- Level plate inside a tow vehicle's welded steel body. A sprung, swivelling drive hangs from it.
- Datum: swivel axis, top face; x forward, y left.
- Walls: x 194 (3 mm thick) and x −225 (2 mm), both with 16.2 mm wide slots at y −185, 0 and 185; sides at y ±202.
- Four 20 mm guide posts at (±35, ±80), with 12 × 5 mm pilots and M8 threads below. A plate slides on them, so they must stand parallel. Together they pull up with 500 N.
- Greatest tow: the drive pushes the posts forward with 400 N, which acts at the floor, 164 mm below the datum; the tow pin unit pulls the plate back with 400 N, which acts 125 mm above it.
- The drive's head turns and tilts at plate level and needs a circle of 104 mm; its cables rise at y ±61.
- M5 screws: lift motor at x −128 and −150, y ±42; tow pin unit at x 89 and 165, y −30 and 51.
- M4 screws: y −153 at x −92, 2, 23 and 117; y 174 at x −139 and −1.
- 200 a year.

Parallel posts decide how this plate is made. It is laser-cut from 6 mm S235, with 16 mm tabs that set its height in the walls' slots, and welded in. Welding moves it, so the four post seats are cut afterwards in one set-up: 24 mm spot faces, 0.5 mm deep, with 12 mm holes. The 5.5 mm left there is just more than the pilot's 5 mm, so the screw clamps the post and does not bottom on it.

A 112 mm bore leaves 4 mm round the drive's head, and a 36 × 148 mm slot across it lets the cables rise.

Five windows take out 2 kg. At y −80 they and the post holes leave 191 mm of width. Half the posts' pull, 250 N, acts 122 mm from the wall: 30.5 N m / 1,146 mm³ = 27 MPa.

Towing bends the plate fore and aft as well: 400 N × 289 mm = 116 N m. If the front and rear walls alone took this, 419 mm apart, each would bear 276 N. At the rear posts, 190 mm from the wall, bore and post holes leave 293 mm of width: 52.4 N m / 1,758 mm³ = 30 MPa. Even added up, 57 MPa is a quarter of the 235 MPa at which S235 yields.

The light electrical units screw into M4 threads in the plate. The M5 holes are plain, for screws from below.

CAD program (CadQuery, mm):

```python
"""Bridge. The origin lies on the floor under the swivel axis, 164 mm below the plate's top face."""

import cadquery as cq

WALL = 3
THIN = 2
HALF = 205
INNER = HALF - WALL
STEP_X = 197
BRIDGE_Z, BRIDGE_T, BRIDGE_BORE = 164, 6, 112
BRIDGE_WINDOWS = [(-160, -128, 100, 116), (-142, 110, 136, 80), (125, 134, 110, 100), (-190, 0, 40, 100), (128, -92, 104, 48)]  # x, y, length, width
TENON_YS = (-185, 0, 185)
TENON_W = 16
BAY_X = -369
BAY_W = 284
DECK_PIN_X = 127
BASE_SCREWS = [(x, y) for x in (-38, 38) for y in (-30, 51)]
POST_PITCH = (70, 160)
POST_SEAT = (24, 0.5)
POST_PILOT = (12, 5)
STAND_SCREWS = [(x, y) for x in (-128, -150) for y in (-42, 42)]
RISER_NOTCH = (36, 148)
DRIVERS = [(-45, -153), (70, -153)]
DRIVER_PITCH = 94
BOX_AT = (-70, 174)
BOX_PITCH = 138
LEAD_IN = 0.5  # chamfer at the mouth of a fitting bore
CLEAR = {3: 3.4, 4: 4.5, 5: 5.5, 6: 6.6, 8: 9, 10: 11}
SIDES = (1, -1)

DRIVER_SCREW_AT = [(x + s * DRIVER_PITCH / 2, y) for x, y in DRIVERS for s in SIDES]
BOX_SCREW_AT = [(BOX_AT[0] + s * BOX_PITCH / 2, BOX_AT[1]) for s in SIDES]
BASE_SCREW_AT = [(DECK_PIN_X + x, y) for x, y in BASE_SCREWS]


def window(x, y, size, r=1):
    """A rectangular opening that runs down through the plate."""
    return (
        cq.Workplane("XY", origin=(x, y, BRIDGE_Z))
        .rect(*size)
        .extrude(-BRIDGE_T)
        .edges("|Z")
        .fillet(r)
    )


rear, front = BAY_X + BAY_W / 2 + THIN, STEP_X - WALL
bridge = (
    cq.Workplane("XY", origin=(0, 0, BRIDGE_Z))
    .moveTo((front + rear) / 2, 0)
    .rect(front - rear, 2 * INNER)
    .extrude(-BRIDGE_T)
    # tabs on the plate's front and rear edges
    .pushPoints([(front + WALL / 2, y) for y in TENON_YS])
    .rect(WALL, TENON_W)
    .extrude(-BRIDGE_T)
    .pushPoints([(rear - THIN / 2, y) for y in TENON_YS])
    .rect(THIN, TENON_W)
    .extrude(-BRIDGE_T)
    .pushPoints([(0, 0)])
    .hole(BRIDGE_BORE)
    .cut(window(0, 0, RISER_NOTCH, 12))
)

# seats and holes of the posts are machined after welding
bridge = (
    bridge.rarray(*POST_PITCH, 2, 2)
    .circle(POST_SEAT[0] / 2)
    .cutBlind(-POST_SEAT[1])
    .copyWorkplane(cq.Workplane("XY", origin=(0, 0, BRIDGE_Z - POST_SEAT[1])))
    .rarray(*POST_PITCH, 2, 2)
    .cskHole(POST_PILOT[0], POST_PILOT[0] + 2 * LEAD_IN, 90)
    .copyWorkplane(cq.Workplane("XY", origin=(0, 0, BRIDGE_Z)))
    .pushPoints(STAND_SCREWS)
    .hole(CLEAR[5])
)

for x, y, *opening in BRIDGE_WINDOWS:
    bridge = bridge.cut(window(x, y, opening, 15))

result = (
    bridge.pushPoints(BOX_SCREW_AT + DRIVER_SCREW_AT)
    .hole(4)
    .pushPoints(BASE_SCREW_AT)
    .hole(CLEAR[5])
)
```
